An actuator lifts the drying unit of a floor scrubber by turning a cross shaft. You are designing the arm between the two.

The shaft is plain mild steel, 22 mm across; its axis is the datum. With the unit just touching the floor, the actuator's 8 mm pin lies 180 mm above and 15 mm ahead of it. The pin pulls forward to turn the shaft 8 degrees. On lowering, the pin must be able to run on 20 mm to the rear without pushing, so that the unit rides on the floor by its own weight.

The actuator's fork has a slot 7 mm wide that reaches 45 mm forward of the pin. Between 43 and 48 mm up, the arm passes an opening in the chassis, 14 mm wide and 70 mm long, centred over the shaft. The actuator can pull 900 N. One per machine, 200 a year, splashed with water.

All the load lies in one plane, so a flat plate does the job: 6 mm S235, cut by laser, welded to the shaft and painted. Six millimetres also fit the 7 mm fork.

The free travel is cut into the plate as a level slot, 8.2 mm wide, whose end centres lie 20 mm apart. When lifting, the pin pulls on the front end; once the unit is down, it runs toward the rear end and pushes nothing. With the pin fully back, the plate's front edge lies 29 mm ahead of it, inside the 45 mm fork.

The plate is 44 mm wide at the foot and tapers to 38 mm. Just above the shaft, 900 N × 169 mm = 152 N m gives about 80 MPa. Its foot ends 6 mm below the shaft's axis, so the 22.2 mm hole is open underneath but still grips more than half the round. The plate slides on from the shaft's end and can't drop off before it is welded.

CAD program (CadQuery, mm):

```python
"""Rocker lever."""

import cadquery as cq

LUG_T, LUG_R = 6, 11
ACTUATOR_PIN_D = 8
LOST_MOTION, SLOT_LAND = 20, 9  # the rod runs on into a slot, so that the drying unit rides on the floor by its weight
ROCKER_D = 22
LEVER_L = 180
LEVER_LEAD = 15

top, front, rear = LEVER_L + LUG_R, -LEVER_LEAD, LOST_MOTION - LEVER_LEAD

result = (
    cq.Workplane("YZ")
    .polyline([(-22, -6), (22, -6), (rear + SLOT_LAND, top), (front - SLOT_LAND, top)])
    .close()
    .extrude(LUG_T / 2, both=True)
    .edges("|X and <Z")
    .fillet(4)
    .edges("|X and >Z")
    .fillet(8)
)

rocker_hole = cq.Workplane("YZ").circle((ROCKER_D + 0.2) / 2).extrude(LUG_T, both=True)
slot = (
    cq.Workplane("YZ")
    .center((front + rear) / 2, LEVER_L)
    .slot2D(LOST_MOTION + ACTUATOR_PIN_D + 0.2, ACTUATOR_PIN_D + 0.2)
    .extrude(LUG_T, both=True)
)

result = result.cut(rocker_hole).cut(slot)
```
